- This part holds the fixed axle of a hub motor on a flat suspension arm. 300 are needed a year.
- Datum: the arm's top face, at a point directly below the axle and 58 mm inboard of the wheel's mid-plane. The arm is 10 mm aluminium and may be drilled to suit.
- Axle: level, across the robot, 53.5 mm above the datum. It is 16 mm in diameter, with a flat on top that leaves 14.5 mm. It slides in from outside.
- The axle's 20 mm shoulder stops 15 mm outboard of the datum, and a brake begins at 15.8 mm.
- A separate cap lies on top. It must press on the axle's flat, not merely on this part.
- The part rises through an opening in the floor plate, 52 mm to front and rear of the datum and 18 mm inboard.
- Loads: 500 N upward at the wheel, and 12 N m about the axle.

The wheel's alignment hangs on one bore and one seat, so I mill the block from 6061-T6 and ream the bore at 16 mm.

- Height: 59.8 mm. The axle's flat lies 60 mm above the arm and so stands 0.2 mm proud. The cap therefore squeezes the axle before it can touch the block.
- Width: 30 mm, with the outer face against the axle's shoulder.
- Length: 50 mm, inside the 104 mm opening.
- Cap threads: two M5, 36 mm apart and 19 mm deep. The flat is 9.3 mm wide, so 12 N m lifts the cap with up to 12/0.00466, about 2,600 N, which two M5 carry.
- Foot threads: four M5 on 18 x 36 mm, 17 mm deep. The upward wheel load tilts the block about its inner edge with 500 x 73 = 36.5 N m, about 720 N on each outer screw. That is light for M5.
- Two pressed 4 mm dowels under the foot, 36 mm apart, set the axle's direction. The screws only clamp.
- Both ends of the bore have a 0.5 mm lead-in.

CAD program (FreeCAD, mm):

```python
"""Axle block."""

import FreeCAD as App
import Part
from FreeCAD import Vector

WHEEL_D = 215
AXLE_Z = WHEEL_D / 2
AXLE_D = 16
AXLE_FLAT = 14.5
ARM_Z = 44
ARM_T = 10
ARM_TOP = ARM_Z + ARM_T
AXLE_BLOCK_W = 30
AXLE_BLOCK_L = 50
AXLE_BLOCK_SCREWS = (18, 36)
FLAT_Z = AXLE_FLAT - AXLE_D / 2
CLAMP_GAP = 0.2
CAP_SCREWS = 36
LEAD_IN = 0.5
PITCH = {3: 0.5, 4: 0.7, 5: 0.8, 6: 1, 8: 1.25}
TAP_DRILL = {3: 2.5, 4: 3.3, 5: 4.2, 6: 5, 8: 6.8}
DOWEL_L = 12
DOWEL_HOLE = 3.97
UP = Vector(0, 0, 1)
DOWN = Vector(0, 0, -1)
SIDES = (1, -1)  # left, right


def grid(across, along):
    return [Vector(x * across / 2, y * along / 2, 0) for y in (-1, 1) for x in SIDES]


def on(spots, way, z=0):
    """Each spot lifted by z, with the way out of the material."""
    return [(spot + Vector(0, 0, z), way) for spot in spots]


LEFT = Vector(1, 0, 0)
AXLE_BLOCK_PINS = [Vector(0, s * AXLE_BLOCK_SCREWS[1] / 2, 0) for s in SIDES]
CAP_HOLES = [Vector(0, s * CAP_SCREWS / 2, 0) for s in SIDES]


def drill(shape, places, diameter, depth):
    return shape.cut([Part.makeCylinder(diameter / 2, depth, point, way * -1) for point, way in places])


def tap(shape, places, size, depth):
    """Blind threads, drilled three pitches deeper."""
    shape = drill(shape, places, size, depth)
    return drill(shape, places, TAP_DRILL[size], depth + 3 * PITCH[size])


def lead_in(shape, places, diameter):
    return shape.cut([
        Part.makeCone(diameter / 2 + LEAD_IN, diameter / 2, LEAD_IN, point, way * -1)
        for point, way in places
    ])


AXLE_BLOCK_H = AXLE_Z + FLAT_Z - CLAMP_GAP - ARM_TOP  # the top lies just under the axle's flat, so that the cap squeezes the axle
AXLE_SEATS = [(Vector(s * AXLE_BLOCK_W / 2, 0, AXLE_Z - ARM_TOP), LEFT * s) for s in SIDES]
BLOCK_THREAD = 17
CAP_THREAD = 19


block = Part.makeBox(AXLE_BLOCK_W, AXLE_BLOCK_L, AXLE_BLOCK_H, Vector(-AXLE_BLOCK_W / 2, -AXLE_BLOCK_L / 2, 0))
block = block.makeFillet(1, [e for e in block.Edges if abs(e.Length - AXLE_BLOCK_W) < 1e-6])
block = drill(block, AXLE_SEATS[:1], AXLE_D, AXLE_BLOCK_W)
block = lead_in(block, AXLE_SEATS, AXLE_D)
block = tap(block, on(CAP_HOLES, UP, AXLE_BLOCK_H), 5, CAP_THREAD)
block = tap(block, on(grid(*AXLE_BLOCK_SCREWS), DOWN), 5, BLOCK_THREAD)
block = drill(block, on(AXLE_BLOCK_PINS, DOWN), DOWEL_HOLE, DOWEL_L / 2)
block = lead_in(block, on(AXLE_BLOCK_PINS, DOWN), DOWEL_HOLE)

result = block
Part.show(result)
```
